A sprung double hook holds up a drone's folding arm by gripping this part. Machining errors shift the hook along the arm, and the part must take them up at assembly.

Measured from the centre of its hole:
- The hole is 5 mm in diameter, through a lug 12 mm wide.
- An M3 set screw enters the hole square to its axis, at the lug's mid-width.
- The hook's two cheeks lie from 6.2 to 9.5 mm each side of the mid-plane, and fit a 4 mm round.
- Adjustment: 0.4 mm each way along the arm, made with a screwdriver from one side.
- It goes in from one side.
- Load: 770 N, shared by both cheeks, in a hard landing.
- Rain and dust; 600 a year.

Turning an eccentric gives fine adjustment without another piece. The middle is a 4.97 mm journal in the lug's hole, and both 4 mm ends stand 0.4 mm off its axis. Half a turn moves them through the whole range asked.

At that throw the ends reach 2.4 mm from the journal's axis, inside its 2.485 mm radius, so the pin slides straight through the hole.

The journal is 11.4 mm long, 0.3 mm short of each lug face, and gives the set screw a full round to bear on. The whole pin is 22 mm long and passes each cheek by 1.5 mm. A slot 1 mm wide and deep takes the screwdriver.

Each end bends under 385 N at 2.15 mm from the journal: 828 / 6.28 mm³ = 132 MPa, easy for 42CrMo4. The journal is turned from bar, then held in a collet while ends and slot are milled. Zinc flake keeps off rust.

CAD program (build123d, mm):

```python
"""Catch pin. Its ends stand off its journal toward +x. With the arm's joint shut it is turned until a feeler of 0.25 mm passes between it and the hook's tip, and is locked."""

from build123d import *

UP = (0, 0, 1)
LUG_W = 12
CATCH_D = 4
CATCH_L = 22
CATCH_HOLE, CATCH_THROW, CATCH_SLOT = 5, 0.4, (1, 1)  # the catch is an eccentric, which takes up 0.4 of error each way
CATCH_JOURNAL = (CATCH_HOLE - 0.03, LUG_W - 0.6)


def seat(at, way):
    """A place whose z points along way."""
    return Plane(origin=at, z_dir=way).location


def rod(at, way, d, length, mode=Mode.ADD):
    with Locations(seat(at, way)):
        Cylinder(d / 2, length, align=(Align.CENTER, Align.CENTER, Align.MIN), mode=mode)


def block(xs, ys, zs, mode=Mode.ADD):
    with Locations(tuple(sum(span) / 2 for span in (xs, ys, zs))):
        Box(*[abs(b - a) for a, b in (xs, ys, zs)], mode=mode)


(d, length), (wide, deep), end = CATCH_JOURNAL, CATCH_SLOT, CATCH_L / 2
with BuildPart() as pin:
    rod((0, 0, -length / 2), UP, d, length)
    rod((CATCH_THROW, 0, -end), UP, CATCH_D, CATCH_L)
    block((-d, d), (-wide / 2, wide / 2), (end - deep, end), Mode.SUBTRACT)

result = pin.part
```
